Inside a chiller's tank, a plate evaporator hangs from the lid in deionised water. This part carries it.

- Datum: the lid's underside, straight above the middle of the evaporator's front face.
- The evaporator is 76 mm wide and 102 mm thick. Its top is 114 mm below the lid.
- Two M6 studs, 12 mm long, point forward from that face, 167 and 267 mm below the lid.
- The tank's front wall is 18 mm ahead of the face.
- Filled, the evaporator weighs about 4 kg. Its centre is 51 mm behind the face and 217 mm below the lid.
- An earthquake adds 0.63 g sideways. Pipes also join the evaporator to the lid, but don't count on them.
- The lid is stainless steel. No copper or brass may touch the water.
- Make 400 a year.

Lid and studs face different ways, so the hanger is an angle: a strip 76 mm wide and 287 mm long, with a 40 mm flange under the lid. The flange points back over the evaporator, where there is 114 mm of height. Forward there would be only 14 mm before the tank's wall.

It is laser-cut and folded from stainless steel 304, which can be welded to the lid and is safe in deionised water. Two 6.6 mm holes take the studs, and the strip ends 20 mm below the lower one.

The bend is the weakest place. The weight gives 39 N × 53 mm = 2.1 N·m there, and the earthquake 25 N × 217 mm = 5.4 N·m. At 4 mm thick the section modulus is 76 × 4² / 6 = 203 mm³, so the stress is about 37 MPa, against a yield of some 210. Sheet of 2 mm would reach 146, and still be strong enough.

But at 2 mm the strip would be too limp. It bends freely over the 167 mm down to the upper stud, with E × I = 200,000 × 76 × 2³ / 12 = 10 N·m² for such sheet. Without the pipes' help the weight would then swing the lower stud forward by 6 mm and the earthquake by another 11 mm, while the stud's tip has only 18 − 12 = 6 mm to the tank's wall. So the sheet is 4 mm thick: that is eight times as stiff, so the stud moves about 2 mm, and 8 mm of it is still left for the nut.

The model, in build123d:

```python
"""Evaporator hanger. The origin is on the lid's underside, 4 mm ahead of the evaporator's front face; y points up, and z back over the evaporator."""

from build123d import *

X, Y, Z = Vector(1, 0, 0), Vector(0, 1, 0), Vector(0, 0, 1)
CUT, SIDES = Mode.SUBTRACT, (-1, 1)
CLEAR_M6 = 6.6
TOOTHED_WASHER = (11, 6.4, 0.7)
BONDED_G12 = (28.6, 21.5, 2.5)
DEPTH = 870
SKIN = 1.2
CORNER_GAP = 0.4
SHEET = 2.5
BASE_YS = (6, DEPTH)
BASE_Z = 75
FRAME_PLAY = 2.5
POST_YS = (BASE_YS[0] + SHEET, BASE_YS[1] - SHEET - FRAME_PLAY)
MID_Y = sum(POST_YS) / 2
FLOOR_Z = BASE_Z + SHEET
SOLE_T = 5
POST_BOLT = 15
POST_BOLT_PITCH = 20
RAIL_ZS = (249, 536.5, 902.5)
LEDGE_X = 172
LEDGE_HOLES = (-350, -190, 0, 190, 350)
FRONT_RAIL_SCREW_Y = 72
CROSS_RAIL_Y = 390
BOX_SHELF_YS = (12, 281)
TANK_SHELF_Z, BOX_SHELF_Z = RAIL_ZS[0] + 2 * SHEET, RAIL_ZS[1] + 2 * SHEET
DECK_Z = 95
DECK_BOSSES = [(-10, 58), (110, 58), (-110, 120), (-160, 150), (-160, 374), (160, 374)]
DECK_BAR_Y = 260
DECK_BAR_XS = (-140, -15, 115)
PAD_T = 8
POST_Z = FLOOR_Z + PAD_T + SOLE_T
CASTOR_X = 156
CASTOR_YS = (78, 808)
FORK_T = 2.5
CASTOR_BOLTS = (32, 62)
BRACE_BOLT = (80, 805)
PIPE = (19.05, 1.2, 38)
LIQUID = (9.52, 0.8, 24)
CAPILLARY = (3, 0.8, 6)
CLIP_WALL = 2
CLIP_LEGS = 1.25
CLIP_REACH = 12
PIPE_HANGER_Y = 520
CLIP_PITCH = 30
TANK_X = 140
TANK_H = 320
HANGER_T = 4  # at 2 the lower stud would swing into the tank's wall
FOAM = 20
RIM_T = 6
LID_GASKET = 3
TANK_Z = TANK_SHELF_Z + FOAM
RIM_Z = TANK_Z + TANK_H
LID_Z = RIM_Z + RIM_T + LID_GASKET
FOOT_X = TANK_X - 15
FOOT_YS = (465, 775)
BOLTED_XS = (-90, FOOT_X)
EX_W = 76
EX_PORTS = 42
EX_END = 16
EX_PITCH = 2.4
EX_STUB = 20
EX_STUDS = 100
COND_L, COND_PLATES, COND_Y, COND_Z = 310, 30, 62, 309
EVAP_Y = 440
EVAP_Z = 386
REF_X = -88  # the plane of both exchangers' refrigerant ports
WATER_X = REF_X - EX_PORTS
COND_FACE = COND_Y + COND_PLATES * EX_PITCH + 6 + EX_STUB
COND_ZS = [COND_Z + s * (COND_L / 2 - EX_END) for s in SIDES]
WATER_OUT_Z = 222
STAY_X = 159.5
STAY_Z = 225
ACC_FOAM = (107, 9)
ACCUMULATOR = (STAY_X - CLIP_WALL - ACC_FOAM[0] / 2, 335)
HEADER_W = 30
HEADER_Y = BOX_SHELF_YS[1] + SHEET + HEADER_W / 2
STAND_CLIP_Z = 684
GAS_X = -20
DRIER_Y = 350
VALVE_L = 76
NIPPLE_L = 8
UNION_L = 33
VALVE_Y = COND_FACE + UNION_L + NIPPLE_L + 2 * BONDED_G12[2] + VALVE_L / 2
PILOT_DROP = (CLIP_WALL + CAPILLARY[0] / 2 - STAY_X, VALVE_Y - 35)
BOX_X = 155
BOX_TOP = 900
ENTRY_Z = 875


def at(point, axis=Z, across=None):
    """A place whose z lies along axis."""
    return Location(Plane(point, x_dir=across or (Y if abs(axis.X) > 0.9 else X), z_dir=axis))


def rear(x, z, y):
    return at((x, y, z), Y, -X)


def corners(place, size, z=0):
    return [place * Pos(u * size[0] / 2, v * size[1] / 2, z) for u in SIDES for v in SIDES]


def lifted(places, z):
    return [place * Pos(0, 0, z) for place in places]


def behind(places, grip):
    """The far ends of screws, where their nuts or posts sit."""
    return [place * at((0, 0, -grip), -Z) for place in places]


TANK_SHELF_AT, BOX_SHELF_AT, FRONT_RAIL_AT = (Pos(0, 0, z + SHEET) for z in RAIL_ZS)
CROSS_RAIL_AT = FRONT_RAIL_AT * Pos(0, CROSS_RAIL_Y)
SWIVELS_AT, FIXED_AT = ([Pos(s * CASTOR_X, y, BASE_Z) for s in SIDES] for y in CASTOR_YS)
COND_AT, EVAP_AT = rear(REF_X - EX_PORTS / 2, COND_Z, COND_Y), rear(REF_X + EX_PORTS / 2, EVAP_Z, EVAP_Y)
HANGER_AT = rear(REF_X + EX_PORTS / 2, LID_Z, EVAP_Y - HANGER_T)
STAND_XS = (REF_X + LIQUID[0] / 2 + CLIP_WALL, GAS_X - LIQUID[0] / 2 - CLIP_WALL)
PIPE_HANGER_AT = at((WATER_X - PIPE[0] / 2 - CLIP_WALL, PIPE_HANGER_Y, RAIL_ZS[0]), -X, -Y)
RISER_CLIPS_AT = [at((STAND_XS[0], DRIER_Y, STAND_CLIP_Z), -X, -Y), at((STAND_XS[1], HEADER_Y, STAND_CLIP_Z), X, Y)]
PIPE_CLIPS_AT = [at((PIPE_HANGER_AT.position.X, PIPE_HANGER_Y + s * CLIP_PITCH / 2, z), X, -s * Z) for s, z in zip(SIDES, (COND_ZS[0], WATER_OUT_Z))]
STAY_CLIPS_AT = {CAPILLARY: at((-STAY_X, PILOT_DROP[1], STAY_Z), X, -Y), ACC_FOAM: at((STAY_X, ACCUMULATOR[1], STAY_Z), -X, Y)}
BOX_FLOOR = BOX_SHELF_Z + SKIN
EARTH_SEATS = {
    "box earth": [at((BOX_X, 195, ENTRY_Z), X), Pos(130, 150, BOX_TOP), Pos(-75, 235, BOX_TOP), Pos(75, 170, BOX_TOP)],
    "floor earth": [Pos(50, 130, BOX_FLOOR)],
    "frame earth": [Pos(LEDGE_X, 270, RAIL_ZS[2] + SHEET)],
    "posts": [Pos(s * CASTOR_X + x, y, POST_Z)
              for s in SIDES for y in (POST_YS[0] + POST_BOLT, POST_YS[1] - POST_BOLT) for x in (-POST_BOLT_PITCH / 2, POST_BOLT_PITCH / 2)],
}
EARTH_SHEETS = {"box earth": SKIN, "frame earth": SHEET}
M6X12 = {
    "castors": [p for place in SWIVELS_AT + FIXED_AT for p in behind(corners(place, CASTOR_BOLTS), FORK_T)],
    "condenser": [Pos(COND_AT.position.X + s * 15, COND_Y + 30, DECK_Z + SHEET) for s in SIDES],
    "tank shelf": [Pos(s * LEDGE_X, MID_Y + y, TANK_SHELF_Z) for s in SIDES for y in LEDGE_HOLES[2::2]],
    "box shelf": [Pos(s * LEDGE_X, MID_Y + y, BOX_SHELF_Z) for s in SIDES for y in LEDGE_HOLES[:2]],
    "front rail": [Pos(s * LEDGE_X, FRONT_RAIL_SCREW_Y, RAIL_ZS[2] + 2 * SHEET) for s in SIDES],
    "pipe clips": [place * Pos(PIPE[0] / 2 + CLIP_REACH, 0, CLIP_LEGS) for place in PIPE_CLIPS_AT],
    "riser clips": [place * Pos(LIQUID[0] / 2 + CLIP_REACH, 0, CLIP_LEGS) for place in RISER_CLIPS_AT],
    **{key: lifted(seats, TOOTHED_WASHER[2]) for key, seats in EARTH_SEATS.items()},
    "stays": [place * Pos(stock[0] / 2 + CLIP_REACH, 0, CLIP_LEGS) for stock, place in STAY_CLIPS_AT.items()],
    "brace": [at((s * BRACE_BOLT[0], BRACE_BOLT[1], RAIL_ZS[0]), -Z) for s in SIDES],
    "cross rail": [CROSS_RAIL_AT * Pos(s * LEDGE_X, 0, SHEET) for s in SIDES],
    "tank": [at((x, y, TANK_SHELF_Z - 2 * SHEET), -Z) for x in BOLTED_XS for y in FOOT_YS],
    "deck": [*(Pos(*spot, DECK_Z) for spot in DECK_BOSSES), *(Pos(x, DECK_BAR_Y, DECK_Z) for x in DECK_BAR_XS)],
}
M6_NUTS = {name: behind([place * Pos(0, s * EX_STUDS / 2, 0) for s in SIDES], t) for name, place, t in (("condenser", COND_AT, SHEET), ("evaporator", EVAP_AT, HANGER_T))}
M6_NUTS |= {key: behind(M6X12[key], t + 2 * TOOTHED_WASHER[2]) for key, t in EARTH_SHEETS.items()}


def block(xs, ys, zs, mode=Mode.ADD):
    with Locations((min(xs), min(ys), min(zs))):
        Box(*(max(v) - min(v) for v in (xs, ys, zs)), align=Align.MIN, mode=mode)


def rod(d, zs, *places, mode=Mode.ADD):
    with Locations(*(place * Pos(0, 0, sum(zs) / 2) for place in places or [Pos()])):
        Cylinder(d / 2, max(zs) - min(zs), mode=mode)


def bore(d, zs, *places):
    rod(d, zs, *places, mode=CUT)


def seen_from(place, others):
    return [place.inverse() * other for other in others]


def holes(d, screws, place, deep=12):
    """Holes for these screws in the piece that lies at place."""
    bore(d, (-deep, 0.5), *seen_from(place, screws))


def both(half):
    return -half, half


def flange(side, face, span, high, t, wall=None):
    """A flange folded up, with an inside radius of t, from sheet that lies on z = 0. face: its outer face; wall: its span above the bend."""
    way, across_x = (1 if side[0] == "+" else -1), side[1] == "x"
    plane, sign = (Plane.XZ, -1) if across_x else (Plane.YZ, 1)
    with BuildSketch(plane.offset(sign * span[0])) as bend:
        with Locations((face - way * 2 * t, 2 * t)):
            Circle(2 * t)
            Circle(t, mode=CUT)
        with Locations((face - way * t, t)):
            Rectangle(2 * t, 2 * t, mode=Mode.INTERSECT)
    extrude(bend.sketch, sign * (span[1] - span[0]))
    sizes = (face, face - way * t), wall or span
    block(*(sizes if across_x else sizes[::-1]), (2 * t, high))


def folded(xs, ys, t, highs):
    """A sheet of outer sizes xs and ys, with flanges of these heights on the sides named. At corners the x flanges cover the others."""
    def span(axis, inset):
        low, high = xs if axis == "x" else ys
        return low + inset * (f"-{axis}" in highs), high - inset * (f"+{axis}" in highs)

    block(span("x", 2 * t), span("y", 2 * t), (0, t))
    for side, high in highs.items():
        along, inset = ("y", 0) if side[1] == "x" else ("x", t + CORNER_GAP)
        flange(side, span(side[1], 0)[side[0] == "+"], span(along, 2 * t), high, t, span(along, inset))


with BuildPart() as hanger:
    folded(both(EX_W / 2), (EVAP_Z - EX_STUDS / 2 - 20 - LID_Z, 0), HANGER_T, {"+y": 40})
    holes(CLEAR_M6, M6_NUTS["evaporator"], HANGER_AT)

result = hanger.part
```
